At each end of a robot's hull, the 3 mm floor meets a 3 mm end sheet with a 0.4 mm gap. One piece inside must lap this seam, keep both edges level and line up the two side plates. Datum: floor's edge on the centreline, at the sheet's top face; x points to the hull's end.

- Countersunk M3 holes in the sheets: x −6 and +7, y ±33 and ±100.
- Side plates: inner faces y ±140, each with a hole for a 3 mm pin at x 16.5, z 5.
- The end sheet bends upward from x 20. Equipment stands up to x −15.
- A gear turns about x −10.4, z 52, with radius 46.5, from y −121 to −111.
- A chain runs round the same axis, also to radius 46.5, 17 wide about y +117.5. It can hang slack.
- Damp, dusty air. 40 a year.

The gear's teeth pass 5.5 mm above the floor, so height is scarce where the seam is. I use a 280 mm length of 6061 flat bar, milled to a step.

The flange is 30 mm wide and 4 mm thick. It clears the gear by 1.5 mm and gives the M3 threads 4 mm. A web 7 mm wide and 10 mm high stands at the outer edge, where the gear's circle has risen, and clears it by about 1.6 mm. It adds stiffness and gives room for the 3 mm dowel holes in the ends, reamed 0.02 mm tight.

Under the chain, a 23 mm wide relief takes both flange and web down to 2 mm. That leaves 3.5 mm for a slack chain. At that place the piece still laps the seam but hardly stiffens it.

The part in build123d (millimetres):

```python
"""Sill. Its flange passes under gear and chain; its web lies toward the hull's end.

The solid's x = 0 is the sill's middle, 5 mm past the floor's edge. SILL_X, SILL_SCREW_X and DOWEL_X count from the hull's middle, 230 mm inside that edge.
"""

from build123d import *

LEFT, RIGHT = -1, 1
PRESS = 0.02
HALF_W = 148
SIDE_T = 8
INNER_W = HALF_W - SIDE_T
SILL_X, SILL_W, SILL_T, SILL_WEB, SILL_H = 235, 30, 4, 7, 10  # laps the seam between the floor and the nose or tail
SILL_RELIEF_W, SILL_RELIEF_T = 23, 2  # under the chain
SILL_SCREW_X, SILL_SCREW_Y = (224, 237), (-100, -33, 33, 100)  # in the floor, in the lip
DOWEL, DOWEL_L, DOWEL_PROUD = 3, 10, 4  # ISO 2338: through the sills they line up the two side plates
DOWEL_X = SILL_X + (SILL_W - SILL_WEB) / 2
SPROCKET_T = 7
SPROCKET_Y = 114
CHAIN_Y = SPROCKET_Y + SPROCKET_T / 2
ON_FLOOR = (Align.CENTER, Align.CENTER, Align.MIN)


def facing(point, way):
    """A screw's place: its head looks along way."""
    return Location(Plane(origin=point, z_dir=way))


def panel(x0, x1, y0, y1, radius=0.0, mode=Mode.ADD):
    """A rectangle in the open sketch, by its sides."""
    with Locations(((x0 + x1) / 2, (y0 + y1) / 2)):
        RectangleRounded(abs(x1 - x0), y1 - y0, radius, mode=mode) if radius else Rectangle(abs(x1 - x0), y1 - y0, mode=mode)


with BuildPart() as sill:
    with BuildSketch(Plane.XZ):
        panel(-SILL_W / 2, SILL_W / 2, 0, SILL_T)
        panel(SILL_W / 2 - SILL_WEB, SILL_W / 2, 0, SILL_H)
    extrude(amount=INNER_W, both=True)
    with Locations((0, CHAIN_Y, SILL_RELIEF_T)):
        Box(SILL_W, SILL_RELIEF_W, SILL_H, align=ON_FLOOR, mode=Mode.SUBTRACT)
    with Locations([(x - SILL_X, y) for x in SILL_SCREW_X for y in SILL_SCREW_Y]):
        Hole(1.5)
    with Locations([facing((DOWEL_X - SILL_X, side * INNER_W, SILL_H / 2), (0, side, 0)) for side in (LEFT, RIGHT)]):
        Hole((DOWEL - PRESS) / 2, DOWEL_L - DOWEL_PROUD + 1)

result = sill.part
```
